Front half of a toy robot's round torso. Axes: x right, y up from the floor, z forward from the seam with the rear half.

- Below, a chassis flange of 36.2 mm radius, y 70.45 to 72 at its rim, turns endlessly inside and hangs from the torso when the toy is lifted (about 200 g with the turntable and gearbox, which rest on it). Its underside slopes down to y 70.05 at 34.6 mm radius. Under it the chassis is 33.3 mm in radius, but its six hip bearings reach 34.6 mm. A turntable above it reaches 36.35 mm. The torso rests on the turntable's top, which slopes from y 76.4 at the rim to y 77.4 at 32.6 mm radius. The turntable's gate leaves a stub at the front, at y 72.9.
- Inside, the gearbox ends at x ±22.5.
- Arm pegs turn in the seam at y 101.5: 5.8 mm journals from x ±31.4 outward, each with an 8.2 mm collar, 1.5 mm wide, at x ±33.9, whose O-ring needs a 9.8 mm seat.
- The rear half offers 2.2 mm screws at x ±26.4, y 89.5 and 107.3, in sockets 4.58 mm wide and 1.3 deep.
- The helmet's rim meets it at y 113, rising 10.5 degrees forward.
- A chest badge, 8.4 to 15.6 mm wide from y 103.8 to 115, sits on a floor at z 30.4, with 2.2 mm pegs at y 107.5 and 112.5.

100,000 a year.

The shell is moulded in ABS with a 1.6 mm wall, and opens straight forward from the seam. The wall grows to 2.8 mm at the side panels, 3 mm at the badge's collar and over 5 mm round the shoulder bearings, which cool last and may sink. Its radius falls from 34.2 mm above the skirt to about 31 mm at the front of the neck.

The skirt swells to 38.2 mm to pass round the flange with 0.4 mm to spare. Its lower lip comes in to 34.9 mm, so 1.3 mm of it lies under the flange and carries the legs and the gearbox when the toy is lifted. It passes the hip bearings with 0.3 mm to spare.

Each shoulder is half a bearing, bored 5.92 mm, with a groove for the peg's collar and its O-ring. The rear half completes it, so the pegs are trapped without parts of their own.

Four 4.4 mm bosses take the screws, and their ends stand 1.2 mm past the seam to line up the halves. A rib from each boss ends less than 0.5 mm from the gearbox and steadies it. The badge lies in a pocket with 0.1 mm of play, inside a stepped collar. The raised side panels have flanks that face the way the mould opens, so their edges are blunt.

The model, in CadQuery:

```python
"""Torso front."""

import math
import cadquery as cq

WALL = 1.6
RIB = 1.2
DRAFT = 0.7
CORE_DRAFT = 0.55
SEAM_DRAFT = 2.5
PLAY = 0.2
LONG = 9.5
PILOT = 1.7
BOSS = 4.4
GATE_ROOM = (1.2, 3)
SPIGOT = 1.2
RUN = 0.12
DECK = 72
PEG = 2.2
TABLE_TOP = 77.4
COVER_OUT = 22.5
SKIRT = [(34.9, 68.8), (37.4, 69.2), (38.2, 70), (38.2, 76.8), (37.2, 77.8), (34.2, 79)]  # (radius, height)
GROOVE = [(34.9, 67), (34.9, 70), (36.6, 70.4), (36.6, 76.3), (32.6, TABLE_TOP)]  # round the chassis flange and the turntable
TORSO = [(34.2, 79), (33.2, 97), (30.2, 125)]
PANELS, PANEL_BEND = [(23.9, 22.2, 134, 0.6), (19.6, 17.7, 120, 1.2)], (106, 22)  # the side panels: how far each step lies from the seam at the skirt and at its bend, the height that it aims for on the seam, and how proud it stands; the bend's height and radius
SHOULDER_Y, SHOULDER_R, SHOULDER_X, JOURNAL = 101.5, 8.6, 36.6, 5.8
O_RING_X = 33.9
O_RING_SEAT = (4.1, 4.9)
TORSO_SCREWS = [(x, y) for x in (-26.4, 26.4) for y in (89.5, 107.3)]
CHEST, COLLAR = [(4.2, 103.8, 3), (7.8, 115)], [(6.4, 0.7), (3.6, 1.4)]  # the insert's right corners; the collar's steps round it: width, height
CHEST_FLOOR, CHEST_PEGS, BUMP = 30.4, [(0, 107.5), (0, 112.5)], (-20, 81.8)
NECK_Z, HEAD_TILT = 113, 8


def outline(*corners):
    """A sketch through corners (x, y); (x, y, r) is rounded."""
    points = [c[:2] for c in corners]
    sketch = cq.Sketch().polygon([*points, points[0]])
    for x, y, r in [c for c in corners if len(c) > 2]:
        sketch = sketch.reset().vertices(cq.NearestToPointSelector((x, y, 0))).fillet(r)
    return sketch.reset()


def slope(height, draft=DRAFT):
    return abs(height) * math.tan(math.radians(draft))


def cones(d, z0, z1, places, draft=DRAFT):
    """d across at z0, narrowing toward z1."""
    solid = cq.Solid.makeCone(
        d / 2, d / 2 - slope(z1 - z0, draft), abs(z1 - z0), cq.Vector(0, 0, z0), cq.Vector(0, 0, z1 - z0)
    )
    return cq.Workplane("XY").pushPoints(places).eachpoint(lambda loc: solid.moved(loc))


def torso_wall(grow, foot=None):
    """The torso as a solid of revolution: the points of foot, then its curved wall."""
    arc = [(r + grow, y) for r, y in TORSO]
    foot = foot or arc[:1]
    return (
        cq.Workplane("XY")
        .polyline([(0, arc[2][1]), (0, foot[0][1]), *foot])
        .threePointArc(arc[1], arc[2])
        .close()
        .revolve(360, (0, 0, 0), (0, 1, 0))
        .rotate((0, 0, 0), (0, 1, 0), 7)
    )


def shoulder(profile):
    right = (
        cq.Workplane("XY")
        .placeSketch(profile)
        .revolve(360, (0, 0, 0), (1, 0, 0))
        .rotate((0, 0, 0), (1, 0, 0), -20)
        .translate((0, SHOULDER_Y, 0))
    )
    return right.union(right.mirror("YZ"))


def chest(grow, z0, z1, draft):
    """The insert's outline, grown, drawn from z0 to z1 and narrowing on the way."""
    (x0, y0, r), (x1, y1) = CHEST
    right = [(x0 + 0.75 * grow, y0 - grow, r + 0.8 * grow), (x1 + 1.05 * grow, y1 + grow, 0.8)]
    sketch = outline(*right, *[(-x, y, r) for x, y, r in right[::-1]])
    return cq.Workplane("XY", origin=(0, 0, z0)).placeSketch(sketch).extrude(z1 - z0, taper=draft)


# ribs that hold the gearbox
rib_spread = 2 * slope(25.5, CORE_DRAFT)
ribs = (
    cq.Workplane("XY", origin=(0, 0, 26))
    .pushPoints([(math.copysign(COVER_OUT + PLAY + 6, x), y) for x, y in TORSO_SCREWS])
    .rect(11.5 + rib_spread, RIB + rib_spread)
    .extrude(-25.5, taper=CORE_DRAFT)
)
room = (
    torso_wall(-WALL, GROOVE)
    .cut(cones(BOSS, 0, 30, TORSO_SCREWS, -DRAFT))
    .cut(ribs)
    .cut(chest(RIB, CHEST_FLOOR - 1.4, 36, -DRAFT))
)

slot_top = 0.25 + slope(0.6, 20)
slot = (
    cq.Workplane("YZ")
    .polyline([(-0.25, 0.4), (0.25, 0.4), (slot_top, 1), (-slot_top, 1)])
    .close()
    .extrude(6, both=True)
)
ellipses = [
    cq.Workplane("XY", origin=(0, 0, z)).ellipse(a, b).val()
    for a, b, z in ((5, 2.5, -1), (4.4, 2.1, 0.2), (2.6, 0.8, 0.9))
]
oval = (
    cq.Workplane(obj=cq.Solid.makeLoft(ellipses))
    .cut(slot)
    .translate((0, 0, TORSO[0][0] - 0.2))
    .rotate((0, 0, 0), (0, 1, 0), math.degrees(math.asin(BUMP[0] / TORSO[0][0])))
    .translate((0, BUMP[1], 0))
)

# All that lies on one side of the torso's seam and under the helmet.
below_neck = (
    cq.Workplane("YZ")
    .polyline([(60, 0), (NECK_Z, 0), (NECK_Z + slope(45, HEAD_TILT + SEAM_DRAFT), 45), (60, 45)])
    .close()
    .extrude(50, both=True)
)

# wall, skirt, side panels and the shoulders' bearings
shell = torso_wall(0, SKIRT)
for foot, bend, top, proud in PANELS:  # each step's flank faces the way that the mould opens, so its edge is blunt
    panel = (
        cq.Workplane("YZ")
        .placeSketch(outline((78.4, 0), (78.4 + slope(foot, 1), foot), (PANEL_BEND[0], bend, PANEL_BEND[1]), (top, 0)))
        .extrude(45, both=True)
    )
    shell = shell.union(torso_wall(proud, [(TORSO[0][0] + proud, 78)]).intersect(panel))
shell = shell.union(
    shoulder(outline((29, 0), (29, SHOULDER_R + 0.3), (SHOULDER_X - 0.2, SHOULDER_R, 2.8), (SHOULDER_X, 0)))
)
for grow, proud in COLLAR:
    shell = shell.union(chest(grow, 22, 35, 3).intersect(torso_wall(proud)))

bore = (JOURNAL + RUN) / 2
bearing = outline(
    (30.4, 0),
    (30.4, bore),
    (O_RING_X - 0.9, bore),
    (O_RING_X - 0.8, O_RING_SEAT[1]),
    (O_RING_X + 0.8, O_RING_SEAT[1]),
    (O_RING_X + 0.9, bore),
    (40, bore),
    (40, 0),
)
shell = shell.union(oval).cut(room).intersect(below_neck).cut(shoulder(bearing))

# the insert's pocket, the room for the gate and the insert's peg holes
gate = (
    cq.Workplane("XY", origin=(0, DECK + 0.9, 30))
    .placeSketch(cq.Sketch().rect(GATE_ROOM[1], GATE_ROOM[0]).vertices().fillet(0.4).reset())
    .extrude(GROOVE[-2][0] + 0.35 - 30)
)
peg_holes = (
    cq.Workplane("XY", origin=(0, 0, CHEST_FLOOR - 2))
    .pushPoints(CHEST_PEGS)
    .circle((PEG + RUN) / 2)
    .extrude(2)
)
shell = shell.cut(chest(0.1, CHEST_FLOOR, 37, -DRAFT)).cut(gate).cut(peg_holes)

# The ends of the front half's bosses, which enter the rear half's.
spigots = cq.Workplane("XY").pushPoints(TORSO_SCREWS).circle(BOSS / 2).extrude(0.4 - SPIGOT)
shell = shell.union(spigots).union(cones(BOSS, 0.4 - SPIGOT, -SPIGOT, TORSO_SCREWS, 30))

# Drafted pilot holes for the tapping screws.
shell = shell.cut(cones(PILOT + 0.08, -SPIGOT, LONG - 1, TORSO_SCREWS, CORE_DRAFT))

result = shell
```
